- Carries the tyre of a toy racing car and fixes it to the axle. It should look like a racing wheel.
- Datum: plane of the wheel's inner side; z runs outward along the axle.
- Axle: smooth 2.00 mm steel rod with 0.3 mm chamfers. Its end must come to rest at z = 4.5, so that the wheel needs no measuring.
- A loose ring with a 2.2 mm hole, 6.5 mm outside, must find a bearing face at z = -3.4.
- Tyre: soft, 30 mm outside, from z = 0.25 to 10.25. Its bore is 24.6 mm up to z = 7.2 and 21 mm beyond, and should be stretched by 1 mm. It goes on from the outer side.
- Loads: 12.5 N at the tread; 16 N mm if the wheel is held while the motor pulls.
- A child pushes it on with about 50 N.
- 40,000 a year, indoor use.

At 40,000 a year a mould pays, and PP is cheap and tough, and yields locally where it must grip. The outside steps from 25.6 to 22 mm, which stretches the tyre by 1 mm and gives it a shoulder to stop against.

The bore is blind and ends at z = 4.5, where the axle stops. A boss reaches back to z = -3.4 for the ring. The first 4 mm of the bore is a 2.08 mm guide. Beyond it, three crush ribs on a 1.92 mm circle flatten by 0.04 mm each on the axle. The push is estimated at 45 N. The same friction at 1 mm radius holds 45 N mm, against the 16 needed; both need a test.

The inside is an open drum with walls of about 1.2 mm, and a thin core hollows the lump at the centre. Ten pockets in the face leave forked spokes. Walls have 1° of draft, except the bore with its ribs, which is parallel to fit the axle, and the mock wheel nuts, which are only 0.4 mm deep. Nothing is undercut, so the tool opens straight.

CAD program (CadQuery, mm):

```python
"""Wheel hub."""

import math
import cadquery as cq

LEAD_IN = 0.4  # bevel on the drum's shoulder, over which the tyre slides
AXLE_L = 75
WHEEL_Y = 33  # the open ends of the wheels' drums
BOSS_OUT = 3.4  # from there to the end of the hub's boss, which backs the rings
GUIDE_BORE = 2.08
BORE_CHAMFER = 0.3
RIBS = 3
RIB_CREST_D = 1.92  # the circle that the crests lie on
RIB_W = 0.25
RIB_RAMP = (0.1, 0.4)  # rise and length of a rib's lead-in
HUB_RIB_L = 3.5
DRAFT = 1
ROOT_R = 0.4  # in the inside corners of mouldings
POCKET_R = 0.3  # round the pockets' floors
WHEEL_W = 10.5
HUB_WALL = 1.2
DRUM_D = 25.6
DRUM_W = 7.2
RIM_D = 22
RIM_WALL = 1.1
RIM_BEVEL = 0.2
BOSS_D = 4.5
BORE_FLOOR = AXLE_L / 2 - WHEEL_Y  # the axle's end stops here
CORE_PIN = (1.1, 7.6)  # diameter and top of the hollow that takes the lump out of the centre
DISH_D = 8
DISH_DEPTH = 1.5
CENTRE_CAP = (3.6, 0.4)  # diameter, height
SPOKE_PAIRS = 5
U_POCKET_W = 4.2
U_POCKET_R = 6.7  # centre of its round end
V_POCKET_R = 5.9  # its point
V_POCKET_ANGLE = 32
LUG = (1, 0.4)  # diameter and depth of the mock wheel nuts
LUG_R = 3


def crush_ribs(length):
    """The ribs of a push fit stand on z = 0, and the shaft comes down on their ramps."""
    crest, root = RIB_CREST_D / 2, GUIDE_BORE / 2 + BORE_CHAMFER
    ring = (
        cq.Workplane("XZ")
        .polyline([(crest, 0), (root, 0), (root, length + RIB_RAMP[1]), (crest + RIB_RAMP[0], length + RIB_RAMP[1]), (crest, length)])
        .close()
        .revolve(360, (0, 0, 0), (0, 1, 0))
    )
    bars = cq.Workplane("XY").polarArray(crest, 0, 360, RIBS).rect(crest, RIB_W).extrude(2 * length)
    return ring.intersect(bars)


def lean(height):
    """How far a drafted wall leans over that height."""
    return height * math.tan(math.radians(DRAFT))


def tyre_seat():
    """(r, z) of the hub's outside, from the drum's open end over its shoulder to the rim's edge."""
    drum, rim = DRUM_D / 2, RIM_D / 2
    top = drum - lean(DRUM_W)
    return [(drum, 0), (top, DRUM_W - LEAD_IN), (top - LEAD_IN, DRUM_W), (rim, DRUM_W), (rim - lean(WHEEL_W - DRUM_W), WHEEL_W)]


def pocket(outline, corners=None):
    """A drafted pocket's volume, with the selected corners of its outline and its floor rounded."""
    sketch = cq.Sketch().face(outline.val()).vertices(corners).fillet(ROOT_R)
    return (
        cq.Workplane("XY", origin=(0, 0, WHEEL_W))
        .placeSketch(sketch)
        .extrude(DRUM_W - WHEEL_W, taper=DRAFT)
        .faces("<Z")
        .edges()
        .fillet(POCKET_R)
    )


bore, pin, boss = GUIDE_BORE / 2, CORE_PIN[0] / 2, BOSS_D / 2
well, web, centre = RIM_D / 2 - RIM_WALL, DRUM_W - HUB_WALL, WHEEL_W - DISH_DEPTH
inside, cap, cap_top = DRUM_D / 2 - HUB_WALL, CENTRE_CAP[0] / 2, centre + CENTRE_CAP[1]
face = [
    (well + RIM_BEVEL, WHEEL_W), (well - RIM_BEVEL, WHEEL_W - 2 * RIM_BEVEL),
    (DISH_D / 2, centre), (cap, centre), (cap - CENTRE_CAP[1], cap_top), (0, cap_top),
]
hole = [
    (0, CORE_PIN[1]), (pin - lean(CORE_PIN[1] - BORE_FLOOR), CORE_PIN[1]), (pin, BORE_FLOOR),
    (bore, BORE_FLOOR), (bore, BORE_CHAMFER - BOSS_OUT), (bore + BORE_CHAMFER, -BOSS_OUT),
]
hollow = [(boss, -BOSS_OUT), (boss + lean(web + BOSS_OUT), web), (inside - lean(web), web), (inside, 0)]
roots = [*hollow[1:3], (RIM_D / 2, DRUM_W)]
hub = (
    cq.Workplane("XZ")
    .polyline(tyre_seat() + face + hole + hollow)
    .close()
    .revolve(360, (0, 0, 0), (0, 1, 0))
    .edges("%CIRCLE")
    .filter(lambda e: any(math.dist((e.radius(), e.Center().z), root) < 0.01 for root in roots))
    .fillet(ROOT_R)
)

# Five U-shaped and five pointed pockets leave five forked spokes
half = U_POCKET_W / 2
u_end = math.sqrt(well**2 - half**2)
u_pocket = pocket(
    cq.Workplane("XY")
    .moveTo(U_POCKET_R, half)
    .threePointArc((U_POCKET_R - half, 0), (U_POCKET_R, -half))
    .lineTo(u_end, -half)
    .threePointArc((well, 0), (u_end, half))
    .close(),
    ">X",
)
slope = math.radians(V_POCKET_ANGLE)
spread = slope - math.asin(V_POCKET_R * math.sin(slope) / well)  # half the angle that it spans at the rim
v_end, v_half = well * math.cos(spread), well * math.sin(spread)
v_pocket = pocket(
    cq.Workplane("XY")
    .moveTo(V_POCKET_R, 0)
    .lineTo(v_end, -v_half)
    .threePointArc((well, 0), (v_end, v_half))
    .close()
)
for i in range(SPOKE_PAIRS):
    hub = hub.cut(u_pocket.rotate((0, 0, 0), (0, 0, 1), i * 360 / SPOKE_PAIRS))
    hub = hub.cut(v_pocket.rotate((0, 0, 0), (0, 0, 1), (i + 0.5) * 360 / SPOKE_PAIRS))

lugs = (
    cq.Workplane("XY", origin=(0, 0, centre))
    .polarArray(LUG_R, 180 / SPOKE_PAIRS, 360, SPOKE_PAIRS)
    .circle(LUG[0] / 2)
    .extrude(-LUG[1])
)
ribs = crush_ribs(HUB_RIB_L).rotate((0, 0, 0), (1, 0, 0), 180).translate((0, 0, BORE_FLOOR))

result = hub.cut(lugs).union(ribs)
```
